Behind a robot's elbow, a cast cover closes the room of a motor and its cables. The joint has to keep out water jets, and is opened for service. 300 a year.

Datum: the centre of the round upper part, on the housing's flat rear face.

- Cover rim: a circle of 80 mm radius, with a straight-sided extension below it, 44 mm to either side, ending 125 mm down.
- Housing opening: 67 mm radius, 36 mm to either side, ending 111 mm down.
- Inside of the cover: 37.5 mm to either side in the extension, from 86 mm down. Above that it widens toward the round part, and leaves the cover's face about 4.5 mm wide at the neck, 70 mm down.
- Screws: six M4 at 74 mm radius, every 50° from −35° to 215°, counted from horizontal, and two M4 at 26 mm either side, 120 mm down.

With the screws tight, the cover stands 0.8 mm off the housing. Some grease may reach the joint.

A flat joint that is opened for service wants a loose gasket rather than sealant. NBR stands up to grease. I cut it from 1 mm sheet on a steel-rule die, which is cheap enough for 300 a year. The 0.8 mm gap squeezes it by a fifth.

Its outside follows the cover's rim, so nothing shows. The inside follows the housing's opening, but in the extension it lies at 37 mm. That is between the edges of housing and cover, and leaves a 7 mm land there. The cover presses on 6.5 mm of it, and at the neck on only about 4.5 mm. Round the circle the land is 13 mm, and at the bottom 14 mm.

The eight holes are 4.5 mm. At the two lowest, 2.75 mm of rubber remains outside the hole, which is the narrowest place.

The part in CadQuery (millimetres):

```python
"""Elbow gasket. The centre of its round part is at x = 0, y = 190; y points up, and z from the housing to the cover."""

import math
import cadquery as cq

ELBOW_OFFSET = 190
GASKET = 1
CLEAR = {3: 3.4, 4: 4.5, 5: 5.5, 6: 6.6, 8: 9, 10: 11}
ROLL_R = 80
ROLL_ROOM = 67
BULGE_HALF = 46
BULGE_ROOM = 36
BULGE_FLOOR = 79
CAP_BOTTOM = 65
CAP_PCD, CAP_ANGLES, CAP_LOW_SCREWS = 148, (-35, 15, 65, 115, 165, 215), (26, 70)


def polar(r, angle):
    return r * math.cos(math.radians(angle)), r * math.sin(math.radians(angle))


CAP_POINTS = [(y, ELBOW_OFFSET + z) for y, z in (polar(CAP_PCD / 2, a) for a in CAP_ANGLES)] + [(s * CAP_LOW_SCREWS[0], CAP_LOW_SCREWS[1]) for s in (-1, 1)]


def keyhole(r, half, bottom, corner):
    """A circle with a straight-sided extension below it."""
    extension = (
        cq.Workplane("XY")
        .moveTo(0, (bottom + ELBOW_OFFSET) / 2)
        .rect(2 * half, ELBOW_OFFSET - bottom)
        .extrude(GASKET)
        .edges("|Z and <Y")
        .fillet(corner)
    )
    return (
        cq.Workplane("XY")
        .moveTo(0, ELBOW_OFFSET)
        .circle(r)
        .extrude(GASKET)
        .union(extension)
        .edges("|Z")
        .filter(lambda e: abs(abs(e.Center().x) - half) < 0.01 and e.Center().y > bottom + corner + 1)
        .fillet(12)
    )


gasket = (
    keyhole(ROLL_R, BULGE_HALF - 2, CAP_BOTTOM, 10)
    .cut(keyhole(ROLL_ROOM, BULGE_ROOM + 1, BULGE_FLOOR, 8))
    .faces(">Z")
    .workplane(origin=(0, 0, GASKET))
    .pushPoints(CAP_POINTS)
    .hole(CLEAR[4])
)

result = gasket
```
